This deck closes a delivery robot's chassis tray. Millimetres: x from the centreline, y aft of the rear axle, heights from the deck's underside. 100 a year, in damp air.

- Tray flanges below, |x| 170–207: M5 (±196,−440),(±196,−90)
- Posts: M5 (±196,−295),(±196,110)
- Cargo bin, 200 N: M6 (±110,−70),(±110,110)
- Steering: 30 N m about (0,−450); 8 mm stop pin at radius 32, ±90°; 14 mm shaft passage; sensor M3 (±12,−450)
- Its drive: 64 mm opening (0,−387); M5 (±45,−409),(±45,−365)
- Scanner: M5 (±46,−481)
- Skirt stays: M5 (158|196,−342|−165),(−158|−196,−372|−195)
- Skirts: M5 (±230,−325),(±230,−285)
- Nose: M5 facing forward, (±244,−389), 24 up
- Key switch: 22 mm, facing aft, (0,202), 31 up
- Buffers: M8 (±190,−22)
- Grommets: 28 mm (±130,−350)
- Hoses: 11 mm (±218,−245)
- Inertial unit: M3 (120,−429),(120,−411)
- Reserve battery: M4 (−120,−462),(−120,−376)
- Release cord: 1.5 mm (−102,176)
- Wheel liners: |x|<209 aft of y=−215

Nearly everything here is a hole in one level plane, so I use a flat plate: 3 mm 5052 sheet, laser cut and powder coated. Only the nose and the key switch need upright faces. Three tabs bent up from the same sheet give them, two 22 mm wide and one 40 mm.

Even if the bin's 200 N all stood on the plate's centreline, 170 mm inside the tray's walls, that would be 100 N × 170 mm over about 280 mm of plate, or 40 MPa, a quarter of what 5052-H32 yields at.

The steering's end stop costs nothing extra. The pin runs in an arc slot 10 mm wide, and at 30 N m it presses on the slot's end with 30 / 0.032 = 940 N, or 39 MPa on 8 x 3 mm.

The plate is 414 mm wide beside the wheel liners and widens to 506 mm ahead of them, where the skirts and the nose are fixed. Holes that need a thread are sized for clinch nuts, since 3 mm of aluminium holds too few turns.

The model, in build123d:

```python
"""Deck. Here z counts from the floor, so the deck's underside lies at z = 277; +x is the robot's left."""

from build123d import *

STEER_Y = -450
WALL = 3
SLOT_END = -392
NOSE_SCREW_X, NOSE_SCREW_Z = 244, 301
BUTTON_D = 22
LIDAR_Y = -295
SHEET = 3
BEND_R = 4
HORN_Y = -470
DECK_X, DECK_Z, DECK_FRONT, DECK_REAR, WING_X, WING_REAR = 207, 277, -499, 165, 253, -222
DECK_TOP = DECK_Z + SHEET
TONGUE_X, RELEASE_Y, RELEASE_Z, CORD_TIE = 115, 202, 308, (-102, 176)  # the tongue at the rear carries the key switch and the release cord
DECK_SCREWS = [(s * 196, y) for s in (1, -1) for y in (-440, -90)]
POST_X = 196
POST_Y = (LIDAR_Y, 110)
CLEAT_X = 230
CLEAT_Y = (-325, -285)
BRACKET_X = 46
BRACKET_FOOT_Y = -481
GROMMETS = ((130, -350), (-130, -350))
GROMMET_D = 28
STAY_Y = (-357, -180)
STAY_FOOT = 15
STAY_SCREW_X = (158, POST_X)
SPOUT_AT = (184, -245)
HOSE_D = 11
HOSE_X = 218
CLINCH_HOLE = {3: 4.2, 4: 5.4, 5: 6.4, 6: 8.7}
CLEAR = {3: 3.4, 4: 4.5, 5: 5.5, 6: 6.6, 8: 9}
BUFFER_AT = (190, -22)
HOLDER_D = 10
MODULE = 1.5
GEAR_TEETH = 60
PINION_TEETH = 24
PINION_Y = STEER_Y + MODULE * (GEAR_TEETH + PINION_TEETH) / 2
STOP_PIN_R = 32
DRIVE_HOLE = 64
DRIVE_SCREWS = [(s * 45, PINION_Y + t * 22) for s in (1, -1) for t in (1, -1)]
CASE_Y = 20
CASE_SCREWS = [(x, CASE_Y + y) for x in (110, -110) for y in (90, -90)]
UNIT_EAR = 7
IMU, IMU_AT, RESERVE, RESERVE_AT = (44, 32, 14), (120, -420), (80, 72, 42), (-120, -419)  # on the deck
UP = (0, 0, 1)
FORE = (0, -1, 0)
AFT = (0, 1, 0)
SIDES = (1, -1)


def at(point, way=UP, x=None):
    return Location(Plane(origin=point, x_dir=x, z_dir=way))


def outline(*points, blend=fillet):
    """A closed outline; a third number is that corner's radius, or its chamfer."""
    with BuildSketch() as sketch:
        Polygon(*[p[:2] for p in points])
        for p in points:
            if len(p) > 2:
                blend(sketch.vertices().sort_by_distance((*p[:2], 0))[0], p[2])
    face = sketch.face()
    return face if face.normal_at().Z > 0 else -face


def strip(path, t=SHEET, r=BEND_R):
    """The section of a bent sheet along its middle line."""
    with BuildSketch() as sketch:
        with BuildLine():
            FilletPolyline(*path, radius=r + t / 2)
        trace(line_width=t)
    return sketch.sketch


def drill(d, points, way=UP, depth=SHEET + 1):
    """Holes through a sheet whose face holds the points."""
    with Locations(*[at(p, way) for p in points]):
        Hole(d / 2, depth)


def paired(points):
    return [(s * x, y, z) for s in SIDES for x, y, z in points]


UPRIGHTS = [(s * POST_X, y) for s in SIDES for y in POST_Y]


def feet(size):
    """A bought unit's two fixing holes, about its middle."""
    return [(0, s * (size[1] / 2 - 7)) for s in SIDES]


def ears(size):
    """The holes in a bought unit's two ears."""
    return [(0, s * (size[1] / 2 + UNIT_EAR)) for s in SIDES]


def spread(places, holes):
    return [(x + u, y + v) for x, y in places for u, v in holes]


RESERVE_SCREWS = spread([RESERVE_AT], ears(RESERVE))
STAY_INNER, STAY_OUTER = [[(s * x, y + s * STAY_FOOT) for s in SIDES for y in STAY_Y] for x in STAY_SCREW_X]
SENSOR_SCREWS = [(s * 12, STEER_Y) for s in SIDES] + spread([IMU_AT], feet(IMU))


def stop_slot(width):
    """The arc in which the steering's stop pin runs."""
    with BuildSketch() as slot:
        with Locations((0, STEER_Y)):
            SlotArc(Edge.make_circle(STOP_PIN_R, start_angle=178, end_angle=362), width)
    return slot.sketch


face, z = SLOT_END + WALL, DECK_Z + SHEET / 2
turn, tongue = face + SHEET + BEND_R, RELEASE_Y - SHEET - BEND_R - 2
half = [(75, DECK_FRONT, 10), (110, HORN_Y, 10), (DECK_X, HORN_Y, 12), (DECK_X, turn + 2, 4), (WING_X, turn + 2), (WING_X, WING_REAR, 8),
        (DECK_X, WING_REAR, 4), (DECK_X, DECK_REAR, 25), (TONGUE_X, DECK_REAR, 5), (TONGUE_X, tongue, 8)]
with BuildPart() as deck:
    with BuildSketch(Plane.XY.offset(DECK_Z)):
        add(outline(*half, *[(-p[0], *p[1:]) for p in half[::-1]]))
        add(stop_slot(10), mode=Mode.SUBTRACT)
    extrude(amount=SHEET, dir=UP)
    for s in SIDES:
        with BuildSketch(Plane.YZ.offset(s * (WING_X - 11))):
            add(strip([(turn + 5, z), (face + SHEET / 2, z), (face + SHEET / 2, NOSE_SCREW_Z + 12)]))
        extrude(amount=11, both=True)
    with BuildSketch(Plane.YZ):  # for the key switch
        add(strip([(tongue - 3, z), (RELEASE_Y - SHEET / 2, z), (RELEASE_Y - SHEET / 2, RELEASE_Z + 20)]))
    extrude(amount=20, both=True)
    drill(BUTTON_D + 0.4, [(0, RELEASE_Y, RELEASE_Z)], AFT)
    drill(CLINCH_HOLE[5], paired([(NOSE_SCREW_X, face, NOSE_SCREW_Z)]), FORE)
    drill(CLEAR[8], paired([(*BUFFER_AT, DECK_TOP)]))
    for d, points in ((DRIVE_HOLE, [(0, PINION_Y)]), (GROMMET_D, GROMMETS), (CLINCH_HOLE[6], CASE_SCREWS), (CLEAR[3], [*SENSOR_SCREWS, CORD_TIE]),
                      (HOLDER_D + 4, [(0, STEER_Y)]), (CLINCH_HOLE[4], RESERVE_SCREWS), (HOSE_D + 0.5, [(s * HOSE_X, SPOUT_AT[1]) for s in SIDES]),
                      (CLINCH_HOLE[5], DRIVE_SCREWS + STAY_INNER + [(s * BRACKET_X, BRACKET_FOOT_Y) for s in SIDES]),
                      (CLEAR[5], DECK_SCREWS + STAY_OUTER + UPRIGHTS + [(s * CLEAT_X, y) for s in SIDES for y in CLEAT_Y])):
        drill(d, [(*p, DECK_TOP) for p in points])

result = deck.part
```
